This is the front of a small watertight camera unit on a rescue boat's bow, 200 a year. It carries a lamp and a camera, each 19 mm in diameter and 13 mm long, behind round windows of 19 x 2 mm; their axes lie on the centre line, 12.5 and 36 mm above the unit's base. Behind it stands a housing with an open front, 44 mm wide and 51 mm high, into which the two may reach. Its M3 threads sit in blind bosses of 13 mm diameter, flush with its front, 15 mm either side of the centre line at height 25. A closed-cell gasket of 3 mm between the two, which follows the rim and rings both screws, must end up at 2 mm, however hard the screws are turned. The unit is dunked in sea water and sits in the sun.

Stepped pockets, collars and sunk screw heads in one small piece, 200 times a year, suit powder-printed PA12: there is no mould to pay for. Printed nylon is porous, so black epoxy paint seals it, under a black polyurethane topcoat, as bare epoxy chalks in the sun.

The outline repeats the housing's 44 x 51 mm front. It is 15 mm deep at the lamp and 12 mm at the camera. Each eye has a 16 mm opening and, behind a 1.5 mm lip, a 19.3 mm pocket. The window is glued to the back of the lip, and the glue seals it: water pressure pushes it inward, off the lip, against the lamp or camera glued behind it. There is 4.2 mm of wall between the pockets.

Round each screw a 7 mm collar stands 2 mm proud of the back. It stops on the housing's boss and sets the gasket at 2 mm. The heads sit in 6.4 mm counterbores, 1 mm below the face.

The part in OpenSCAD (millimetres):

```openscad
// Bow bezel. Its two collars pass through the gasket and stop on the housing's bosses; the screws take 0.2 N m.
// x runs aft, with the housing's front at x = -14; the unit's base is at z = 0 and its centre line at y = 0.

$fn = 96;

GASKET_SET = 2;
BOW_W = 44;
BOW_H = 51;
BOW_SPLIT = -14;
EYES = [[-31, 12.5], [-28, 36]];  // front face and height of lamp and camera
EYE_D = 19;
EYE_LIP = 1.5;
BEZEL_SCREWS = [[-15, 25], [15, 25]];
BEZEL_COLLAR = 7;

lamp_x = EYES[0][0];
camera_x = EYES[1][0];
back = BOW_SPLIT - GASKET_SET;
corner_r = 3;
eps = 0.01;

// A round boss or hole along x; way is 1 for aft, -1 for forward.
module peg(d, start, way, length) {
    translate(start)
        rotate([0, 90 * way, 0])
            cylinder(d = d, h = length);
}

// Front view, with rounded top corners.
module outline() {
    hull() {
        translate([-BOW_W / 2, 0])
            square([BOW_W, 1]);
        for (side = [-1, 1])
            translate([side * (BOW_W / 2 - corner_r), BOW_H - corner_r])
                circle(r = corner_r);
    }
}

module body() {
    translate([camera_x, 0, 0])
        rotate([90, 0, 90])
            linear_extrude(back - camera_x)
                outline();
    // The lamp's part stands further forward.
    translate([lamp_x, -BOW_W / 2, 0])
        cube([back - lamp_x, BOW_W, 24]);
}

difference() {
    union() {
        body();
        for (s = BEZEL_SCREWS)
            peg(BEZEL_COLLAR, [back - eps, s[0], s[1]], 1, GASKET_SET + eps);
    }
    for (e = EYES) {
        peg(EYE_D - 3, [e[0] - eps, 0, e[1]], 1, 20);
        peg(EYE_D + 0.3, [e[0] + EYE_LIP, 0, e[1]], 1, 20);
    }
    for (s = BEZEL_SCREWS) {
        peg(3.4, [BOW_SPLIT + eps, s[0], s[1]], -1, 20);
        peg(6.4, [BOW_SPLIT - 10, s[0], s[1]], -1, 20);
    }
}
```
